Crews change the tool of a demolition robot by hand, and this one pin locks the tool's bracket to the arm's coupler, 94 mm from the pivot about which the tool is tilted with up to 7.4 kN·m. The bracket also hooks over the coupler's front boss, 115 mm from the pin, and rests in an open saddle on its rear boss, at the pivot. From the outer face of the first bracket cheek, it passes 30 mm bores in the bracket from 0 to 15.9 mm, in the coupler from 17.4 to 36.4 mm and from 142.3 to 161.4 mm, and in the bracket again from 162.9 to 178.8 mm. A standard 8 mm linch pin with a snap ring must secure it beyond the last face; the bracket may hang a few millimetres out of line when the pin goes in, there is mud and water, and 60 are needed a year.

The tilt torque shears the pin between bracket and coupler on both sides: 7,400 / 0.094 = 79 kN, and 79,000 / (2 × 702 mm²) = 56 MPa. This is on the safe side: the bracket would turn out of its saddle about the hook, and over those 115 mm the same torque makes 64 kN. Tempered 42CrMo4 takes that with plenty in hand for shocks. It is turned from bar and zinc plated.

The shank is 29.9 mm, which leaves 0.1 mm of play, so it still slides in by hand. The end tapers by 3 mm in radius over 12 mm. Pushed in, this draws a bracket that hangs out of line into place.

A 42 mm head, 10 mm thick, stops the pin at the first cheek and gives a grip for pulling. The 9 mm cross hole is 186 mm below the head, so its edge lies 2.7 mm beyond the last face. The pin ends 20 mm beyond the hole's centre, at 206 mm, which gives the snap ring something to close round.

The hole's place and size allow for welding and dirt. A welded bracket of this width can come out 1 mm wider, which still leaves 1.7 mm before the hole's edge. An 8 mm hole at 183.3 mm would be covered by half a millimetre, which keeps the linch pin out. Zinc and mud can also bind an 8 mm linch pin in an 8 mm hole, so this one has 1 mm of play.

CAD program (CadQuery, mm):

```python
"""Coupler pin. Its taper draws the bracket home.

z = 0 is the underside of the head, on the outer face of the first cheek; the shank runs from there to -z.
"""

import cadquery as cq

T16 = 15.88
PIN = 35
HEAVY = 72
COUPLER_PIN = 30
CHEEK_GAP = 1.5

COUPLER_GRIP = 2 * (HEAVY + CHEEK_GAP + T16)
LINCH_Z = -COUPLER_GRIP - 7.24  # clear of a bracket that is welded 1 mm too wide
cross = True

r, end = COUPLER_PIN / 2 - 0.05, LINCH_Z - 20
part = (
    cq.Workplane("XZ")
    .polyline([(0, end), (r - 3, end), (r, end + 12), (r, 0), (21, 0), (21, 8), (19, 10), (0, 10)])
    .close()
    .revolve(360, (0, 0, 0), (0, 1, 0))
)
if cross:
    # for an 8 mm linch pin, with room for zinc and mud
    part = part.cut(cq.Workplane("YZ", origin=(0, 0, LINCH_Z)).circle(9 / 2).extrude(PIN, both=True))

result = part
```
